An electrode arm on a laboratory bench has two parallelogram linkages in series, and this piece joins them and carries the forearm's end stops. In side view, from the lower link's pivot (x outward, z up), 3 mm pressed pins, knurled at one end, carry the 22 mm wide lower link at (0, 0), its 23.2 mm wide parallel bar at (-19, 12) and the forearm's 17 mm wide parallel bar at (10.5, 10.5). The forearm, 23.4 mm wide over its 12 mm friction washers, turns at (8, 23) on a 4 mm bush, 27.4 mm long, round an M3 hexagon bolt that clamps it with 230 N; its horns need an upright stop face at x = 0, from z 16 to 29, and a user may push with 8 N, 155 mm from that pivot. Yearly need: 3,000.

Four pivots and a stop in one piece call for two cheeks and a wall between them. I mould it in glass-filled nylon, 28 mm wide, with cheeks about 2.2 mm thick that can flex inward onto the washers when the bolt is tightened.

The cross wall is 3.2 mm thick with its front face at x = 0, so it is the stop in both directions. The forearm's flanges land within about 3 mm of the cheeks, which keeps bending in the wall low. The wall is also where the mould's halves meet: the forks open away from it on both sides with 0.5° of draft, and their corners have 0.7 mm radii.

The forearm's fork leaves about 0.1 mm a side over the washers and flares at 20° at its mouth to lead them in. Pin holes are 3 mm for a press fit; the bush's hole is 4.1 mm. A 2 mm high boss with a 5.65 mm hexagon stops the bolt from turning.

The part in CadQuery (millimetres):

```python
"""Elbow."""

from math import cos, radians, tan
import cadquery as cq

REAR_OFFSET, UNDER_OFFSET = (-19, 12), (2.5, -12.5)  # from each link to its bar
ELBOW_PIVOT = (8, 23)  # from the lower link's upper end
FLANGE, ARM_DRAFT, EAR = 2.2, 0.5, 4.2
SMALL_COVE = 0.7  # inside corners that a link swings past, or in a narrow room
ELBOW_HALF = 14
PIN_D = 3
HEX_SEAT = 5.65
BUSH_D = 4
MOULDED = 0.1
HORN, STOP_WALL = 8, 3.2  # the upper link's horns meet the elbow's wall this far behind the pivot
ELBOW_WALL = (6.5, 29)  # its lower and upper edge
WASHER_D = 12
LEAD_IN = 20  # degrees, at the mouth of the forearm's fork


def plus(*points):
    return tuple(map(sum, zip(*points)))


def lean(height, angle):
    return height * tan(radians(angle))


def rounded(points):
    """A face through corners (x, y) or (x, y, radius)."""
    corners = [p[:2] for p in points]
    face = cq.Sketch().polygon(corners + corners[:1])
    for x, y, radius in (p for p in points if len(p) == 3):
        face = face.reset().vertices(cq.selectors.NearestToPointSelector((x, y, 0))).fillet(radius)
    return face.reset()


def pins(places, d, half):
    """Cross cylinders at (x, z), out to y = ±half."""
    return cq.Workplane("XZ").pushPoints(places).circle(d / 2).extrude(half, both=True)


def bolt_seat(x, z, half):
    """A boss on the near cheek that keeps the friction bolt's hexagon from turning."""
    return (
        cq.Workplane("XZ", origin=(x, -half, z))
        .circle(4.5)
        .polygon(6, HEX_SEAT / cos(radians(30)))
        .extrude(2)
    )


def elbow_room():
    """Between the elbow's cheeks, opening to both sides of its wall."""
    x, mouth, half = ELBOW_PIVOT[0] - HORN - STOP_WALL / 2, ELBOW_PIVOT[0] + WASHER_D / 2 + 1, ELBOW_HALF - FLANGE - 0.05
    throat = half + lean(mouth - x, ARM_DRAFT)
    side = [(x - 60, half + lean(60, ARM_DRAFT)), (x, half), (mouth, throat), (mouth + 4, throat + lean(4, LEAD_IN)), (x + 60, ELBOW_HALF)]
    return (
        cq.Workplane("XY")
        .polyline([(x, -y) for x, y in side] + side[::-1])
        .close()
        .extrude(80, both=True)
    )


wall, under, (low, high) = ELBOW_PIVOT[0] - HORN, plus(ELBOW_PIVOT, UNDER_OFFSET), ELBOW_WALL
links = [(0, 0), REAR_OFFSET, under]
outline = rounded([(-21.5, 14.5), (-12, 23, 20), (-3, 29, 20), (10, 33, 9), (20, 24, 8), (14, 9), (9, 6.5), (4, 6, 2), (4, 0), (-4, -1), (-11, 7, 5), (-19, 8.5)])
cheek = (
    cq.Workplane("XZ")
    .placeSketch(outline)
    .extrude(ELBOW_HALF, both=True)
    .union(pins(links, 2 * EAR, ELBOW_HALF))
)
cross_wall = (
    cq.Workplane("XY")
    .box(STOP_WALL, 2 * ELBOW_HALF, high - low, centered=(False, True, False))
    .translate((wall - STOP_WALL, 0, low))
)
forks = (
    elbow_room()
    .cut(cross_wall)
    .edges("|Z")
    .edges(cq.selectors.BoxSelector((wall - STOP_WALL - 1, -ELBOW_HALF, low), (wall + 1, ELBOW_HALF, high)))
    .fillet(SMALL_COVE)
)
elbow = (
    cheek.cut(forks)
    .union(cross_wall)
    .union(bolt_seat(*ELBOW_PIVOT, ELBOW_HALF))
    .cut(pins(links, PIN_D, 20))
    .cut(pins([ELBOW_PIVOT], BUSH_D + MOULDED, 20))
)

result = elbow
```
